Half of the cover round a robot's lift column; the other half meets it at the middle plane. Datum: column's centre, z = 0 at the cover's foot, front is -y.

1. It fits round a lining 136.8 x 118.8 mm with 30.4 mm corners, found at the foot and from z = 523 up.
2. M3 threads in the lining: right side at y = -15, z = 6; back at x = 15, z = 6, 529 and 559.
3. The lining ends at the top on a plane at z = 587.5 on the axis, falling 8° to the front.
4. The arm's two brackets pass through the front and reach out to x = ±43. They travel between z = 84 and 387.
5. The arm's lowest part in front comes down to z = 40. Leave 25 mm for a finger above the slot's closed end.
6. A cable chain moves inside, out to x = 66.
7. A 200 W motor warms the lower column.
8. It comes off with the arm in place. Learners touch it. 100 a year.

A light skin with two round corners is a laser and rolling job: 5052 aluminium, 1.5 mm, rolled to 32 mm outside radius. Its inside then lies at x = 68.5, more than 2 mm clear of the chain.

The cheek stops 0.2 mm short of the middle plane, and four 3.4 mm holes meet the lining's threads. With those screws out it moves off sideways past the arm. The front edge stands at x = 45, which leaves 2 mm to the brackets. The slot closes at z = 15, exactly 25 mm under the arm's lowest position. At the top it flares out with a 22 mm radius.

Ten slots of 22 x 3 mm in the back, five low and five high, let warm air rise through the column. The top edge is cut along the 8° slope, 1.5 mm below the lining's edge. Two fine V-shaped lines are engraved on the side. All edges that a hand can meet are rounded 0.3 mm, and the sheet is powder coated.

The model, in CadQuery:

```python
"""Right cheek. The column's centre lies at y = 47 here, and the cheek is built with its foot at z = 0; the heights among the constants count from the ground, 301 below that foot."""

import math
import cadquery as cq

SHEET = 1.5
EDGE_BREAK = 0.3  # brushed on the cut edges that a hand meets
COLUMN, COLUMN_Y, COLUMN_R, COLUMN_Z, COLUMN_TOP, TOP_SLOPE = (140, 122), 47, 32, 301, 887, 8
COLUMN_FRONT, COLUMN_BACK = COLUMN_Y - COLUMN[1] / 2, COLUMN_Y + COLUMN[1] / 2
SLOT_W, SLOT_Z, SLOT_FOOT_R, SLOT_TOP_R, SLOT_TOP_Z, CHEEK_GAP = 90, 316, 12, 22, 882, 0.4
CHEEK_LINES = [(7.8, 11, 15, 8), (11.5, 16, 19, 6)]  # from the front and back, from the top, from the foot, corner
LINE_FLOOR, LINE_FLANK, LINE_DEPTH = 0.3, 0.2, 0.25  # an engraved line is a shallow V
CHEEK_SIDE_SCREW, CHEEK_BACK_X, CHEEK_BACK_Z = (32, 307), 15, (307, 830, 860)
CHEEK_VENT, CHEEK_VENT_X, CHEEK_VENT_Z = (22, 3), 20, [z + 10 * k for z in (330, 700) for k in range(5)]
CLEAR = {2.5: 2.9, 3: 3.4, 4: 4.5, 5: 5.5, 6: 6.6, 8: 9, 10: 11}

height = COLUMN_TOP - COLUMN_Z


def cut_edges(part, thick=SHEET):
    """The square edges where a sheet's cuts meet its two faces; the short ones across its thickness are left out."""
    uprights = part.edges("|Z").filter(
        lambda e: min(abs(e.Center().x - x) for x in (CHEEK_GAP / 2, SLOT_W / 2)) < 0.01
    )
    return part.edges("not |Z").filter(lambda e: e.Length() > 3 * thick).add(uprights)


def column(inset=0):
    return (
        cq.Workplane("XY", origin=(0, COLUMN_Y, 0))
        .rect(COLUMN[0] - 2 * inset, COLUMN[1] - 2 * inset)
        .extrude(height + 20)
        .edges("|Z")
        .fillet(COLUMN_R - inset)
    )


def top_at(y):
    """The column's top falls toward the front."""
    return COLUMN_TOP + (y - COLUMN_Y) * math.tan(math.radians(TOP_SLOPE))


def cheek_line(margins, grow):
    """The outline of the panel line on a cheek's side, carried across the column."""
    end, top, foot, corner = margins
    front, back = COLUMN_FRONT + end - grow, COLUMN_BACK - end + grow
    return (
        cq.Workplane("YZ")
        .polyline(
            [(front, foot - grow), (back, foot - grow)]
            + [(y, top_at(y) - top + grow - COLUMN_Z) for y in (back, front)]
        )
        .close()
        .extrude(COLUMN[0])
        .edges("|X")
        .fillet(corner + grow)
    )


# The right half of the column's sheet, below the sloping top
front, back = COLUMN_FRONT - 1, COLUMN_BACK + 1
half = (
    cq.Workplane("YZ", origin=(CHEEK_GAP / 2, 0, 0))
    .polyline([(front, 0), (back, 0), (back, top_at(back) - COLUMN_Z), (front, top_at(front) - COLUMN_Z)])
    .close()
    .extrude(COLUMN[0])
)
cheek = column().cut(column(SHEET)).intersect(half)

# The slot in the front
edge, foot, top = SLOT_W / 2, SLOT_Z - COLUMN_Z, SLOT_TOP_Z - COLUMN_Z
slot = (
    cq.Workplane("XZ", origin=(0, COLUMN_Y, 0))
    .moveTo(edge + SLOT_TOP_R, top)
    .lineTo(edge + SLOT_TOP_R, height + 20)
    .lineTo(0, height + 20)
    .lineTo(0, foot)
    .lineTo(edge - SLOT_FOOT_R, foot)
    .radiusArc((edge, foot + SLOT_FOOT_R), -SLOT_FOOT_R)
    .lineTo(edge, top - SLOT_TOP_R)
    .radiusArc((edge + SLOT_TOP_R, top), SLOT_TOP_R)
    .close()
    .extrude(COLUMN[1])
)
vents = (
    cq.Workplane("XZ", origin=(0, COLUMN_BACK, 0))
    .pushPoints([(CHEEK_VENT_X, z - COLUMN_Z) for z in CHEEK_VENT_Z])
    .slot2D(*CHEEK_VENT)
    .extrude(SHEET)
)
cheek = cut_edges(cheek.cut(slot).cut(vents)).fillet(EDGE_BREAK)

# The engraved lines, square to the skin all the way round its corners
skin = column().val().Shells()[0]
over_skin = column(-LINE_DEPTH)
for margins in CHEEK_LINES:
    line = cheek_line(margins, LINE_FLOOR / 2).cut(cheek_line(margins, -LINE_FLOOR / 2))
    strips = over_skin.intersect(line).faces().filter(lambda f: f.normalAt().x > 0.1).vals()
    grooves = [cq.Solid.makeSolid(strip.thicken(-2 * LINE_DEPTH).Shells()[0]) for strip in strips]
    groove = cq.Compound.makeCompound(grooves)

    def on_rim(e):
        """Whether an edge lies where the groove opens onto the skin."""
        middle = cq.Vertex.makeVertex(*e.positionAt(0.5).toTuple())
        return skin.distance(middle) < 0.01 and groove.distance(middle) < 0.01

    cheek = cq.Workplane(obj=cheek.val().cut(*grooves).clean())
    cheek = cheek.edges().filter(on_rim).chamfer(LINE_FLANK)

# The screws' holes
side_hole = (
    cq.Workplane("YZ", origin=(COLUMN[0] / 2 - SHEET, 0, 0))
    .moveTo(CHEEK_SIDE_SCREW[0], CHEEK_SIDE_SCREW[1] - COLUMN_Z)
    .circle(CLEAR[3] / 2)
    .extrude(SHEET)
)
back_holes = (
    cq.Workplane("XZ", origin=(0, COLUMN_BACK, 0))
    .pushPoints([(CHEEK_BACK_X, z - COLUMN_Z) for z in CHEEK_BACK_Z])
    .circle(CLEAR[3] / 2)
    .extrude(SHEET)
)

result = cheek.cut(side_hole).cut(back_holes)
```
